A carton gripper hangs 155 mm below a robot's tool flange. Design what joins the two, 120 a year, as light as is sensible.

Put z = 0 on the flange's face and measure down. The flange follows ISO 9409-1-50-4-M6: Ø63, four M6 threads on Ø50 at 45°, a 6 mm dowel on the same circle at 90°, and a recess of Ø31.5, 6 mm deep.

At z = 155 lies the gripper's plate, 8 mm thick. It has four M6 threads on Ø74 at 0, 90, 180 and 270°, and two 6 mm pins on that circle at 22.5° and 157.5°, one round and one diamond. It also has four Ø11 holes straight below the flange's threads. The plate is fitted first, the flange second, both with an ordinary straight driver.

Expect 150 N·m of bending when the wrist's brake falls.

Everything here is round and on one axis, so I turn it from 6061-T6 bar: a Ø38 shank with a disc at each end, bored Ø24. The shank's modulus is 4,530 mm³, so 150 N·m gives 33 MPa. The bore saves about 0.2 kg, all of it payload.

The upper disc is Ø63 and 12 mm thick, with a spigot of Ø31.46 x 4 for the flange's recess. On Ø50 the M6 heads clear the shank by 1 mm, which fixes how thick the shank can be.

The lower disc is Ø86 and 12.5 mm thick. Its four screws go in from above, outside the upper disc. The flange's screws must come from below, so four Ø11 holes in the lower disc line up with those in the plate and let screws and driver through.

Dowel holes are reamed to slip over the pins, so the gripper returns to the same place.

The model, in build123d:

```python
"""Stem. z = 0 on the flange's face, but z points up here: the brief's z = 155 is z = -155."""

from dataclasses import dataclass
from math import cos, radians, sin, tan
from types import SimpleNamespace as Sizes
from build123d import *

COARSE = {2.5: 0.45, 3: 0.5, 4: 0.7, 5: 0.8, 6: 1, 8: 1.25, 10: 1.5, 12: 1.75, 16: 2}
TAP_DRILL = {2.5: 2.05, 3: 2.5, 4: 3.3, 5: 4.2, 6: 5, 8: 6.8, 10: 8.5, 12: 10.2, 16: 14}
CLEAR = {2.5: 2.9, 3: 3.4, 4: 4.5, 5: 5.5, 6: 6.6, 8: 9, 10: 11, 12: 13.5, 16: 17.5}
DRILL_POINT = 118
LEAD = 0.5  # lead-in chamfer
EDGE_BREAK = 0.3  # chamfer on the rims of the two discs that face each other, where a hand meets them
SLIP = 0.04  # play on the diameter of a turned pilot or a bonded seat
DOWEL_GRIP, DOWEL_PLAY = 0.02, 0.03  # a dowel's hole is reamed under its size in one piece, and over it in the other
REAM_SHORT = 0.5  # a reamer stops short of a blind hole's floor
UP, DOWN = (0, 0, 1), (0, 0, -1)


def polar(radius, angle, z=0):
    return (radius * cos(radians(angle)), radius * sin(radians(angle)), z)


def facing(point, way, across=None):
    """A place whose z axis points along way."""
    return Location(Plane(origin=point, x_dir=across, z_dir=way))


def bolt_circle(diameter, count, z, way=UP, start=0):
    return [facing(polar(diameter / 2, start + k * 360 / count, z), way) for k in range(count)]


def at_angles(diameter, angles, z, way=UP):
    return [facing(polar(diameter / 2, a, z), way) for a in angles]


@dataclass
class Holes:
    """A pattern of like holes. The z axis of each place points out of the material."""
    label: str
    places: list
    d: float
    depth: float
    blind: bool = False
    thread: float = 0  # length of thread, of which d is the major diameter
    fine: float = 0  # pitch, if not coarse
    counterbore: tuple = None
    countersink: float = 0
    reamed: bool = False

    @property
    def pitch(self):
        return self.fine or COARSE[self.d]

    @property
    def core(self):
        if self.reamed:
            return round(self.d) - (0.2 if self.d < 13 else 0.5)
        return (self.d - self.fine if self.fine else TAP_DRILL[self.d]) if self.thread else self.d

    @property
    def seats(self):
        return [p * Pos(0, 0, -self.counterbore[1] if self.counterbore else 0) for p in self.places]


def dowel_holes(places, d, depth, pressed, blind=False):
    return Holes("DOWELS", places, d - DOWEL_GRIP if pressed else d + DOWEL_PLAY, depth, blind, reamed=True)


def hole_section(h):
    mouth = [(h.d, 0.3)]
    if h.counterbore:
        mouth = [(h.counterbore[0], 0.3), (h.counterbore[0], -h.counterbore[1]), (h.d, -h.counterbore[1])]
    if h.countersink:
        mouth = [(h.countersink + 0.6, 0.3), (h.d, (h.d - h.countersink) / 2)]
    if not h.blind:
        return [(0, 0.3), *mouth, (h.d, -h.depth), (0, -h.depth)]
    sized = h.depth - REAM_SHORT if h.reamed else h.thread
    step = [(h.d, -sized), (h.core, -sized)] if sized else []
    return [(0, 0.3), *mouth, *step, (h.core, -h.depth), (0, -h.depth - h.core / 2 / tan(radians(DRILL_POINT / 2)))]


def drill(*patterns):
    """Cuts hole patterns into the part that is being built."""
    for h in patterns:
        hole = revolve(half_section(hole_section(h)), Axis.Z, mode=Mode.PRIVATE)
        with Locations(*[p * Rot(0, 0, 37) for p in h.places]):
            add(hole, mode=Mode.SUBTRACT)


def chamfered(corners):
    """The points of a half section whose corners are (diameter, z) or (diameter, z, chamfer), as (radius, z)."""
    points, out = [Vector(c[0] / 2, c[1]) for c in corners], []
    for k, (corner, p) in enumerate(zip(corners, points)):
        beside = (points[k - 1], points[(k + 1) % len(points)])
        out += [p + (q - p).normalized() * corner[2] for q in beside] if len(corner) > 2 else [p]
    return [(p.X, p.Y) for p in out]


def half_section(corners):
    with BuildSketch(Plane.XZ, mode=Mode.PRIVATE) as sketch:
        with BuildLine():
            Polyline(*chamfered(corners), close=True)
        make_face()
    return sketch.sketch


def turned(corners, *holes):
    with BuildPart() as piece:
        revolve(half_section(corners), Axis.Z)
        drill(*holes)
    return piece.part


ISO_FLANGE = Sizes(d=63, pcd=50, screw=6, recess=31.5, recess_depth=6, dowel=6, step=6, height=20)
STEM = Sizes(length=155, d=38, bore=24, top=12, foot=86, foot_t=12.5, pcd=74, screw=6, access=11, dowel=(6, 16), dowels=(22.5, 157.5))
STEM_SECTION = [(STEM.bore, 4), (ISO_FLANGE.recess - SLIP, 4, LEAD), (ISO_FLANGE.recess - SLIP, 0), (ISO_FLANGE.d, 0, LEAD), (ISO_FLANGE.d, -STEM.top, EDGE_BREAK), (STEM.d, -STEM.top),
                (STEM.d, STEM.foot_t - STEM.length), (STEM.foot, STEM.foot_t - STEM.length, EDGE_BREAK), (STEM.foot, -STEM.length, LEAD), (STEM.bore, -STEM.length)]
STEM_FOOT = STEM.foot_t - STEM.length
STEM_HOLES = [Holes("FLANGE SCREWS", bolt_circle(ISO_FLANGE.pcd, 4, -STEM.top, DOWN, 45), CLEAR[ISO_FLANGE.screw], STEM.top),
              dowel_holes(at_angles(ISO_FLANGE.pcd, [90], 0), ISO_FLANGE.dowel, STEM.top, False),
              Holes("BRIDGE SCREWS", bolt_circle(STEM.pcd, 4, STEM_FOOT), CLEAR[STEM.screw], STEM.foot_t),
              Holes("ACCESS", bolt_circle(ISO_FLANGE.pcd, 4, -STEM.length, DOWN, 45), STEM.access, STEM.foot_t),  # for the flange screws and their driver
              dowel_holes(at_angles(STEM.pcd, STEM.dowels, -STEM.length, DOWN), STEM.dowel[0], STEM.foot_t, False)]

result = turned(STEM_SECTION, *STEM_HOLES)
```
